- 84,000 a year: 28 identical sheets make the 9.8 mm high stator core of a small motor with its magnets outside.
- All sizes are from the motor's axis.
- Inside: a fixed tube, 29.92 mm in diameter, with a flat at 14.71 mm that must stop the core turning. Over part of the height a 29 mm rotor boss spins in the bore instead.
- Outside: 28 magnets, each 3.5 mm wide, with inner faces at radius 22.2 mm. They need a 0.5 mm running gap and give about 0.75 T there.
- Winding: 24 coils, each 54 turns of 0.25 mm wire in three layers, wound in place over a 0.1 mm insulating coat.
- The flux alternates at up to 240 Hz; peak torque is 0.49 N m.
- The sheets must be joined without anything standing into the bore.

At 84,000 sheets a year a progressive die pays. M270-35A, 0.35 mm thick, keeps eddy losses low at 240 Hz.

The outside is 43.4 mm, which leaves the 0.5 mm gap. Each of the 24 teeth is 1.5 mm wide. A whole magnet's flux would put 0.75 × 3.5 / 1.5 = 1.75 T in it before leakage, so the teeth work near saturation; wider ones would take room from the copper. The yoke carries half that flux through 0.96 mm behind each slot, about 1.4 T.

Eighteen turns and the crossover need 19 × 0.25 = 4.75 mm along the tooth. Root and shoe lie at 16 and 20.95 mm, so the layer fits with its coat. The wire enters through a 1.3 mm slot mouth.

The 30 mm bore has a flat at 14.75 mm to match the tube, still 0.25 mm clear of the spinning boss. Three 0.8 mm notches in the bore take the weld beads. They sit behind teeth, where about 0.9 mm of yoke remains beside them.

CAD program (FreeCAD, mm):

```python
"""Lamination. One sheet of the stator core. Origin: the middle of its underside."""

import math
import FreeCAD as App
import Part
from FreeCAD import Vector

SLOTS = 24
SHEET_T = 0.35
CORE_D = 43.4
CORE_BORE = 30
CORE_FLAT = 14.75
TOOTH_W, TOOTH_ROOT, TOOTH_NECK, TOOTH_HORN = 1.5, 16, 20.95, 21.05
SLOT_MOUTH, SLOT_R, SLOT_OVERRUN = 1.3, 0.2, 0.3
WELD_NOTCH_D, WELD_NOTCHES, WELD_START = 0.8, 3, 0  # keep the stack's weld beads out of the bore
TOOTH_PITCH = 360 / SLOTS
FIRST_TOOTH = -120
Z = Vector(0, 0, 1)


def polar(r, angle):
    return r * math.cos(math.radians(angle)), r * math.sin(math.radians(angle))


WELD_SPOTS = [polar(CORE_BORE / 2, WELD_START + k * 360 / WELD_NOTCHES) for k in range(WELD_NOTCHES)]


def slot_outline():
    """Corners of one slot about +x: root, under the shoe, horn, mouth, and back along the other tooth."""
    sin, cos = math.sin(math.radians(TOOTH_PITCH / 2)), math.cos(math.radians(TOOTH_PITCH / 2))
    flank = [(x * cos + TOOTH_W / 2 * sin, x * sin - TOOTH_W / 2 * cos) for x in (TOOTH_ROOT, TOOTH_NECK)]
    half = flank + [(TOOTH_HORN, SLOT_MOUTH / 2), (CORE_D / 2 + SLOT_OVERRUN, SLOT_MOUTH / 2)]
    return [(x, -y) for x, y in half] + half[::-1]


corners = [Vector(x, y, 0) for x, y in slot_outline()]
slot = Part.Face(Part.makePolygon(corners + corners[:1])).extrude(Vector(0, 0, SHEET_T))
slot = slot.makeFillet(SLOT_R, [e for e in slot.Edges if e.BoundBox.ZLength > SHEET_T / 2])
slots = [slot.rotated(Vector(), Z, FIRST_TOOTH + (k + 0.5) * TOOTH_PITCH) for k in range(SLOTS)]

bore = Part.makeCylinder(CORE_BORE / 2, SHEET_T)
bore = bore.cut(Part.makeBox(CORE_BORE / 2, CORE_BORE / 2, SHEET_T, Vector(-CORE_BORE / 4, CORE_FLAT, 0)))

# the cylinders' seams are turned into the openings, to keep the walls whole
notches = []
for x, y in WELD_SPOTS:
    notch = Part.makeCylinder(WELD_NOTCH_D / 2, SHEET_T, Vector(x, y, 0))
    notches.append(notch.rotated(Vector(x, y, 0), Z, math.degrees(math.atan2(-y, -x))))
disc = Part.makeCylinder(CORE_D / 2, SHEET_T).rotated(Vector(), Z, FIRST_TOOTH + TOOTH_PITCH / 2)

lamination = disc.cut([bore] + notches + slots).removeSplitter()

result = lamination
Part.show(result)
```
